The last axis of a robot wrist is driven by a small servo motor behind the elbow. Design the pinion for its shaft.

Distances run from the motor's flange. The shaft is 16 mm in diameter and ends at 30 mm, with a 5 mm key and an M5 thread in its end. A bearing collar of 20 mm reaches out to 5 mm. An end washer, 20 mm across and 2 mm thick, holds the pinion on. The driven wheel has 32 teeth of module 1.5, between 22 and 32 mm, at 52.5 mm centres.

For service the motor is pulled out with the pinion on it, and the narrowest bore round it is 64 mm. Expect 4 N m at peak and 4,050 rpm, in grease. Tooth grinding isn't available to us. The yearly number is 400.

Centres of 52.5 mm and a 32-tooth wheel ask for 38 teeth. That makes 60 mm over the tips, so the pinion comes out through the 64 mm bore with 2 mm all round.

The hub starts at the shaft's collar, 5 mm from the flange, and the 10 mm wide teeth sit at its far end, opposite the wheel. The 16 mm bore runs to 31 mm, 1 mm past the shaft's end. The washer therefore clamps the pinion against the collar and doesn't bottom on the shaft. A 22 mm recess, 1 mm deep, takes half the washer's thickness. The hub is 30 mm across, which leaves room for the keyway along the bore.

Peak tooth force is 4 / 0.0285 = 140 N, a light load. Hardened and tempered 42CrMo4 bar is turned, the bore is ground, and the teeth are hobbed as the last cut, so they need no correction after heat treatment.

The part in build123d (millimetres):

```python
"""Twist pinion."""

import math
from collections import namedtuple
from build123d import *

STOCK = 3  # machining allowance on castings
PITCH = {3: 0.5, 4: 0.7, 5: 0.8, 6: 1, 8: 1.25, 10: 1.5, 12: 1.75, 16: 2, 20: 2.5, 24: 3}
KEYS = {10: (3, 3, 1.8), 16: (5, 5, 3), 20: (4, 4, 2), 24: (8, 7, 4), 25: (4, 4, 2), 35: (10, 8, 5)}  # DIN 6885 keys by shaft: width, height, depth in the shaft; 20 and 25 are tubes and take a small one
Motor = namedtuple("Motor", "name square plate pilot pcd m shaft shaft_length stator brake encoder encoder_d end_m kg")
SMALL_MOTOR = Motor("AC servo motor 400 V 750 W, 2.39 N m, 6000 rpm, with 24 V brake and absolute encoder", 80, 8, 70, 90, 6, 16, 30, 75, 118, 152, 76, 5, (1.7, 0.7, 0.7, 0.2))
WRIST_MODULE = 1.5
WRIST_PINION_TEETH = 38
BACKLASH = 0.08


def facing_up(z, x=0, y=0):
    return Plane((x, y, z), x_dir=(1, 0, 0), z_dir=(0, 0, 1))


def corners(u, v):
    return [(u, v), (-u, v), (-u, -v), (u, -v)]


def figure(points):
    """A face through corners (u, v), or (u, v, radius) where they are rounded; a number gives a disc of that diameter."""
    if isinstance(points, (int, float)):
        return Face(Wire.make_circle(points / 2))
    with BuildSketch() as sketch:
        Polygon(*[p[:2] for p in points], align=None)
        for u, v, radius in (p for p in points if len(p) == 3):
            fillet(sketch.vertices().sort_by_distance((u, v, 0))[0], radius)
    return sketch.sketch.face()


def rounded_rectangle(width, height, radius):
    return figure([(*p, radius) for p in corners(width / 2, height / 2)])


def turned(profile, plane=Plane.XY):
    """The profile (radius, height) revolved about the plane's normal."""
    return plane.location * Solid.revolve(Plane.XZ.location * figure(profile), 360, Axis.Z)


def ring(bore, outside, low, high, edge=0.3):
    """The profile of a plain ring with broken outer edges."""
    r = outside / 2
    return [(bore / 2, low), (r - edge, low), (r, low + edge), (r, high - edge), (r - edge, high), (bore / 2, high)]


CENTRE = [(0, 0)]
Seat = namedtuple("Seat", "name plane d depth spots fit lead above spigot", defaults=(0, CENTRE, False, 0, STOCK + 1, 0))  # bore, spot face, or the ring round a spigot
Flat = namedtuple("Flat", "name plane width height radius depth above", defaults=(10, 0, STOCK + 1))  # face or oblong pocket
Holes = namedtuple("Holes", "name plane spots d depth above blind", defaults=(0, False))  # drilled through, or blind in the jig
Taps = namedtuple("Taps", "name plane spots m depth through pitch", defaults=(False, None))
Reams = namedtuple("Reams", "name plane spots d depth through in_jig", defaults=(False, False))  # in the jig the drill is more pointed, and the reamer goes to its cone
Groove = namedtuple("Groove", "name plane d depth width")  # for a circlip; depth to its lower flank


def pitch_of(taps):
    return taps.pitch or PITCH[taps.m]


def pilot_of(cut):
    """Diameter and full depth of the drill that goes before a tap or reamer."""
    if isinstance(cut, Taps):
        return round(cut.m - pitch_of(cut) + 0.01, 1), cut.depth + (0 if cut.through else 2 * pitch_of(cut))
    return round(cut.d - 0.2, 1), cut.depth + (0 if cut.through or cut.in_jig else 1)


def room_of(cut):
    """The solids that a machined feature takes away."""
    if isinstance(cut, Flat):
        floor = cut.plane.offset(-cut.depth).location * rounded_rectangle(cut.width, cut.height, cut.radius)
        return [Solid.extrude(floor, cut.plane.z_dir * (cut.depth + cut.above))]
    if isinstance(cut, Groove):
        return [Solid.make_cylinder(cut.d / 2, cut.width, cut.plane.offset(-cut.depth))]
    if isinstance(cut, Seat) and cut.spigot:
        r = cut.spigot / 2
        profile = [(r - cut.lead, cut.above), (cut.d / 2, cut.above), (cut.d / 2, -cut.depth), (r, -cut.depth), *[(r, -cut.lead), (r - cut.lead, 0)] * bool(cut.lead)]
    elif isinstance(cut, Seat) and cut.lead:
        r = cut.d / 2
        profile = [(0, cut.above), (r + cut.lead, cut.above), (r + cut.lead, 0), (r, -cut.lead), (r, -cut.depth), (0, -cut.depth)]
    elif isinstance(cut, (Seat, Holes)):
        cone = cut.d / 2 * math.tan(math.radians(31)) * (isinstance(cut, Holes) and cut.blind)
        profile = [(0, cut.above), (cut.d / 2, cut.above), (cut.d / 2, -cut.depth), (0, -cut.depth - cone)]
    else:
        r, (pilot, deep) = (cut.m if isinstance(cut, Taps) else cut.d) / 2, pilot_of(cut)
        cone = pilot / 2 * math.tan(math.radians(31 if isinstance(cut, Reams) and cut.in_jig else 20))
        bottom = [(0, -deep)] if cut.through else [*[(pilot / 2, -cut.depth)] * (deep > cut.depth), (pilot / 2, -deep), (0, -deep - cone)]
        profile = [(0, 0), (r, 0), (r, -cut.depth), *bottom]
    tool = turned(profile)
    return [cut.plane.location * Pos(*spot) * tool for spot in cut.spots]


def machine(*cuts):
    """Cuts the features into the part that is being built."""
    holes = [room for cut in cuts if isinstance(cut, (Holes, Taps, Reams)) for room in room_of(cut)]
    for rooms in [room_of(cut) for cut in cuts if isinstance(cut, (Seat, Flat, Groove))] + [holes] * bool(holes):
        add(rooms, mode=Mode.SUBTRACT)


def half_gap(module, teeth, r, backlash):
    """Degrees from the middle of a gap to its flank, at this radius."""
    pitch_r, pressure = module * teeth / 2, math.radians(20)
    roll = math.acos(min(pitch_r * math.cos(pressure) / r, 1))
    return math.degrees((math.pi * module / 2 + backlash) / (2 * pitch_r) - (math.tan(pressure) - pressure) + math.tan(roll) - roll)


def tooth_gap(module, teeth):
    """The gap that is centred on +x."""
    pitch_r = module * teeth / 2
    base, root, tip = pitch_r * math.cos(math.radians(20)), pitch_r - 1.25 * module, pitch_r + 1.2 * module

    def flank(r, side):
        return polar(r, side * half_gap(module, teeth, r, BACKLASH))

    start = max(base, root)
    radii = [start + (tip - start) * k / 4 for k in range(5)]
    with BuildSketch() as gap:
        with BuildLine():
            for side in (1, -1):
                Spline(*[flank(r, side) for r in radii])
                if start > root:
                    Line(flank(root, side), flank(start, side))
            Line(flank(root, 1), flank(root, -1))
            Line(flank(tip, 1), flank(tip, -1))
        make_face()
    return gap.sketch.face()


def cut_teeth(module, teeth, low, high):
    """Cuts spur teeth into the part that is being built; a tooth points along +x."""
    gap = Solid.extrude(Pos(0, 0, low) * tooth_gap(module, teeth), Vector(0, 0, high - low))
    add([Rot(0, 0, (k + 0.5) * 360 / teeth) * gap for k in range(teeth)], mode=Mode.SUBTRACT)


def spline_bore(module, teeth):
    """The corners of the broached hole that slides on such teeth."""
    radii = [module * (teeth / 2 + k) for k in (-1, 0, 1.2)]
    return [polar(r, (k + 0.5) * 360 / teeth + side * half_gap(module, teeth, r, 0)) for k in range(teeth) for side in (-1, 1) for r in radii[::side]]


def keyway_top(shaft):
    width, height, sunk = KEYS[shaft]
    return shaft / 2 + height - sunk + 0.2


def cut_keyway(shaft, low, high):
    """Cuts a hub's keyway, on +x."""
    width = KEYS[shaft][0]
    add(Solid.make_box(keyway_top(shaft), width, high - low, Plane((0, -width / 2, low))), mode=Mode.SUBTRACT)


PLATE_REAR = 75
Round = namedtuple("Round", "outside bore cuts teeth keyway grooves inner_grooves spline", defaults=((), (), None, None, (), (), None))


def stepped(start, *steps, edge=0.5):
    """An outside of (diameter, up to z) steps, with chamfered edges."""
    points, low = [], start
    for k, (d, high) in enumerate(steps):
        r = d / 2
        points += [(r - edge, low), (r, low + edge)] if k == 0 or steps[k - 1][0] < d else [(r, low)]
        points += [(r, high - edge), (r - edge, high)] if k == len(steps) - 1 or steps[k + 1][0] < d else [(r, high)]
        low = high
    return points


def bored(start, *steps, edge=0.5):
    """A bore of (diameter, up to z) steps, with chamfered mouths."""
    return [(-r, z) for r, z in stepped(start, *[(-d, high) for d, high in steps], edge=edge)]


def tip_d(module, teeth):
    return module * (teeth + 2)


def wrist_pinion(low, high):
    seat = SMALL_MOTOR.shaft_length + 1
    return Round(stepped(5, (30, low), (tip_d(WRIST_MODULE, WRIST_PINION_TEETH), high)), bored(5, (SMALL_MOTOR.shaft, seat), (22, high)),
                 teeth=(WRIST_MODULE, WRIST_PINION_TEETH, low, high), keyway=(SMALL_MOTOR.shaft, 5, seat))


TWIST_PLANE, BEND_PLANE, ROLL_PLANE = (97, 107), (109, 119), (126, 138)
ROLL_PINION, BEND_PINION, TWIST_PINION = (wrist_pinion(low - PLATE_REAR, high - PLATE_REAR) for low, high in (ROLL_PLANE, BEND_PLANE, TWIST_PLANE))
piece = TWIST_PINION

low, high = piece.outside[0][1], piece.outside[-1][1]
with BuildPart() as part:
    with BuildSketch(Plane.XZ):
        add(figure([*piece.outside, *reversed(piece.bore or [(0, low), (0, high)])]))
    revolve(axis=Axis.Z)
    for d, start, end in piece.grooves:
        add(turned(ring(d, d + 20, start, end)), mode=Mode.SUBTRACT)
    for d, start, end in piece.inner_grooves:
        add(Solid.make_cylinder(d / 2, end - start, facing_up(start)), mode=Mode.SUBTRACT)
    machine(*piece.cuts)
    if piece.spline:
        extrude(Pos(0, 0, low) * figure(spline_bore(*piece.spline)), high - low, dir=(0, 0, 1), mode=Mode.SUBTRACT)
    if piece.teeth:
        cut_teeth(*piece.teeth)
    if piece.keyway:
        cut_keyway(*piece.keyway)

result = part.part
```
